A stator core needs an insulating former on each end for its coils; one design serves both ends, 16,000 a year. Datum: the stack's end face and axis, one tooth on +x.

- Core: twelve teeth 7.5 mm wide, yoke flats at 41; six 1.5 mm holes at radius 43.3, at 30° and every 60° on.
- Slot liners stand 3 mm out of the stack and must be held.
- Wire, 0.87 mm over enamel, lies in rows from radius 40.3 in to 27.2. The needle needs a 3 mm lane between teeth.
- Each coil's two tails rise at 42 along its tooth, 4.45 mm to one side and 6.8 mm to the other: on the +x tooth at y = -4.45 and y = +6.8, with z out of the stack.
- A 1.6 mm board with three 2.1 mm holes, at (42.5, 1.2) and every 120°, rests 12 mm up and must find the tails.
- The housing is bored 90.

Winding heat: 123 °C.

Twelve formers in one piece, with pegs and grooves, call for a moulding. PBT with 30% glass is stiff at winding heat. The plain grade burns, so it must be a flame-retardant one, UL 94 V-0.

Six pegs of 1.56 mm press into the 1.5 mm holes and hold the disc until the wire ties it down. The lowest 3 mm follows teeth and yoke, and the ledge above shuts the liners in.

Over each tooth the wire bends round a half-round core of about 4 mm radius, so it is not kinked. A cheek 9.5 mm high stops the coil from slipping toward the bore, and it is trimmed to leave the needle's lane free. Pockets from below hollow out the thick cores.

Grooves 1 mm wide in the rim hold the tails upright. Three tapered pegs, 3.4 mm long, lead the board onto them.

The rim is 89 mm across, with a flat set 0.6 mm in for the gate, whose stub then stays clear of the housing.

The part in CadQuery (millimetres):

```python
"""End disc. Pegged to the core. Its ledge shuts the liners in, and three tapered pegs lead the link board onto the tails."""

from math import cos, radians, sin, tan
import cadquery as cq

LEAD_IN = 0.5
TEETH = 12
TOOTH = 7.5
SHOE = 23.9
YOKE = 41
SLOT_GAP = 3
SLOT_R = 0.5
PEG, PEG_FIT, PEG_AT, PEG_LENGTH = 1.5, 0.06, 43.3, 3
LINER = 0.25
LINER_OUT = 3
LINER_FROM = SHOE + SLOT_R
WIRE = 0.8
ENAMEL = 0.035
WIRE_PITCH = 0.9
LAYER_TURNS = (15, 15, 9, 9)
COIL_PLAY = 0.04
WIRE_R = WIRE / 2 + ENAMEL
LAYERS = [TOOTH / 2 + LINER + WIRE_PITCH / 2 + k * WIRE_PITCH * sin(radians(60)) for k in range(len(LAYER_TURNS))]
FIRST_ROW = YOKE - LINER - WIRE_PITCH / 2
LAST_ROWS = [FIRST_ROW - (turns - 0.5) * WIRE_PITCH for turns in LAYER_TURNS]
TAIL_AT = 42
COIL_START, COIL_FINISH = (TAIL_AT, -LAYERS[0]), (TAIL_AT, LAYERS[-1])
DISC, DISC_HEIGHT, DISC_DRAFT, DISC_PLAY, CHEEK_HEIGHT, TAIL_GROOVE = 89, 12, 0.6, 0.03, 9.5, 1
DISC_POCKET, DISC_POCKET_AT = (13.5, 4.6, 4.7), 33
GATE_FLAT = DISC / 2 - 0.6  # the gate's vestige stays inside the rim, clear of the housing
BOARD_PEG, BOARD_PEG_AT, BOARD_PEG_LENGTH, BOARD_PEGS = 2, (42.5, 1.2), 3.4, 3
BOARD_THICK = 1.6


def slope(length, angle):
    return length * tan(radians(angle))


def across_corners(apothem):
    """The diameter over the corners of a polygon with a side per tooth."""
    return 2 * apothem / cos(radians(180 / TEETH))


def half_section(*corners, origin=(0, 0, 0)):
    """Half the section of a round piece, as (radius, z)."""
    return cq.Workplane("XZ", origin=origin).polyline(corners).close()


def around(piece, radius=0, count=TEETH, start=0):
    """Copies of a piece, turned about the disc's axis."""
    return (
        cq.Workplane("XY")
        .polarArray(radius, start, 360, count)
        .eachpoint(lambda loc: piece.val().moved(loc))
    )


def spider(tooth, yoke):
    """The yoke and the teeth, without their shoes."""
    ring = (
        cq.Workplane("XY")
        .transformed(rotate=(0, 0, 180 / TEETH))
        .circle(DISC / 2)
        .polygon(TEETH, across_corners(yoke))
        .extrude(LINER_OUT)
    )
    arm = cq.Workplane("XY").box(YOKE + 1 - LINER_FROM, tooth, LINER_OUT, centered=(False, True, False))
    return ring.union(around(arm, LINER_FROM))


def disc_top():
    """An end disc above its ledge: the rim, and on each tooth a round core for the wire and a cheek that stays out of the needle's lane."""
    rise, core, cheek = DISC_HEIGHT - LINER_OUT, LAYERS[0] - WIRE_R - COIL_PLAY, LAST_ROWS[0] - WIRE_R - COIL_PLAY
    lane = lambda x: slope(x, 180 / TEETH) - SLOT_GAP / 2 - 0.1
    tooth = (
        cq.Workplane("XY", origin=(0, 0, LINER_OUT))
        .polyline([(LINER_FROM, -lane(LINER_FROM)), (cheek, -lane(cheek)), (cheek, lane(cheek)), (LINER_FROM, lane(LINER_FROM))])
        .close()
        .extrude(CHEEK_HEIGHT - LINER_OUT, taper=DISC_DRAFT)
    )
    wire_core = (
        cq.Workplane("YZ", origin=(cheek - 1, 0, 0))
        .moveTo(core, LINER_OUT)
        .threePointArc((0, LINER_OUT + core - 0.05), (-core, LINER_OUT))
        .close()
        .extrude(YOKE + 1.5 - cheek)
    )
    rim = half_section(
        (0, LINER_OUT), (DISC / 2, LINER_OUT), (DISC / 2 - slope(rise, DISC_DRAFT), DISC_HEIGHT), (0, DISC_HEIGHT)
    ).revolve()
    inside = FIRST_ROW + WIRE_R + COIL_PLAY
    opening = (
        cq.Workplane("XY", origin=(0, 0, LINER_OUT))
        .polygon(TEETH, across_corners(inside))
        .workplane(offset=rise)
        .polygon(TEETH, across_corners(inside + slope(rise, DISC_DRAFT)))
        .loft(combine=False)
        .rotate((0, 0, 0), (0, 0, 1), 180 / TEETH)
    )
    return rim.cut(opening).union(around(tooth.union(wire_core)))


def tail_grooves():
    """They hold a coil's two tails upright under their holes in the link board."""
    floor, inner = LINER_OUT + 0.6, FIRST_ROW - WIRE_PITCH / 2
    length, rise = TAIL_AT + WIRE_PITCH / 2 - inner, DISC_HEIGHT - floor
    flare = 2 * slope(rise, DISC_DRAFT)
    start, finish = [
        cq.Workplane("XY", origin=(inner + length / 2, y, floor))
        .rect(length, TAIL_GROOVE)
        .workplane(offset=rise)
        .rect(length + flare, TAIL_GROOVE + flare)
        .loft(combine=False)
        for _, y in (COIL_START, COIL_FINISH)
    ]
    return start.union(finish)


peg, guide = (PEG + PEG_FIT) / 2, BOARD_PEG / 2
pocket = cq.Workplane("XY").slot2D(*DISC_POCKET[:2]).extrude(DISC_POCKET[2], taper=7)
core_peg = half_section(
    (0, 0), (peg, 0), (peg, LEAD_IN - PEG_LENGTH), (peg - 0.25, -PEG_LENGTH), (0, -PEG_LENGTH)
).revolve()
board_peg = half_section(
    (0, 0), (guide, 0), (guide - 0.05, BOARD_THICK), (guide / 2, BOARD_PEG_LENGTH), (0, BOARD_PEG_LENGTH),
    origin=(*BOARD_PEG_AT, DISC_HEIGHT),
).revolve()
gate = half_section(
    (GATE_FLAT, 0), (DISC, 0), (DISC, DISC_HEIGHT),
    (GATE_FLAT - slope(DISC_HEIGHT - LINER_OUT, DISC_DRAFT), DISC_HEIGHT), (GATE_FLAT, LINER_OUT),
).extrude(DISC / 2, both=True)

disc = (
    spider(TOOTH - 2 * DISC_PLAY, YOKE + DISC_PLAY)
    .union(disc_top())
    .cut(around(tail_grooves()))
    .cut(around(pocket, DISC_POCKET_AT))
    .cut(gate)
    .union(around(core_peg, PEG_AT, TEETH // 2, 360 / TEETH))  # behind every other tooth
    .union(around(board_peg, count=BOARD_PEGS))
)

result = disc
```
